Needed: 400 a year of the piece that closes the bottom of a flat, welded ultra-high-vacuum housing. It fits between two side bars 224.1 mm apart and two walls 25.4 mm apart, whose lower edges are flush with its underside. Its top face must lie 7.94 mm above that underside, because three spring curls, together 100 mm wide, land there at each closing and so set the height of a 4 kg pair of gate plates. Outside is air at 1 bar. The front wall is welded from inside; the rear wall comes last and is welded from outside only, and no lap may remain open to the vacuum. The side bars have a relief 3.18 mm wide at their inner rear edge for the same purpose, and this relief should run on without a break.

All outer sizes follow from the neighbours, and 25.4 × 7.94 mm is a stock flat bar. Sawing 304 bar to 224.1 mm is therefore nearly the whole job. Over a span of only 25.4 mm, 1 bar hardly loads it.

The top stays plain and flat, so that the three curls land at one height and the gate plates stop level.

The one milled feature is a rebate along the upper rear edge, 1 mm deep and 3.18 mm high, over the full length. Below it 4.76 mm of the rear face still touches the wall. A weld from outside can go right through that depth and come out in the rebate, so no narrow gap is left to hold gas. The rebate meets those of the side bars at both ends.

CAD program (build123d, mm):

```python
"""Floor bar."""

from build123d import *

BODY_W = 240
WALL_T = 4.76
ROOM = 25.4
BAR_T = 7.94
INSIDE_X = BODY_W / 2 - BAR_T
REBATE_W, REBATE_DEEP = BAR_T - WALL_T, 1  # opens the lap under the rear wall, as far as its weld reaches
ON_FOOT = (Align.CENTER, Align.CENTER, Align.MIN)

with BuildPart() as bar:
    Box(2 * INSIDE_X, ROOM, BAR_T, align=ON_FOOT)
    with Locations((0, ROOM / 2, BAR_T)):  # rebate
        Box(BODY_W, 2 * REBATE_DEEP, 2 * REBATE_W, mode=Mode.SUBTRACT)

result = bar.part
```
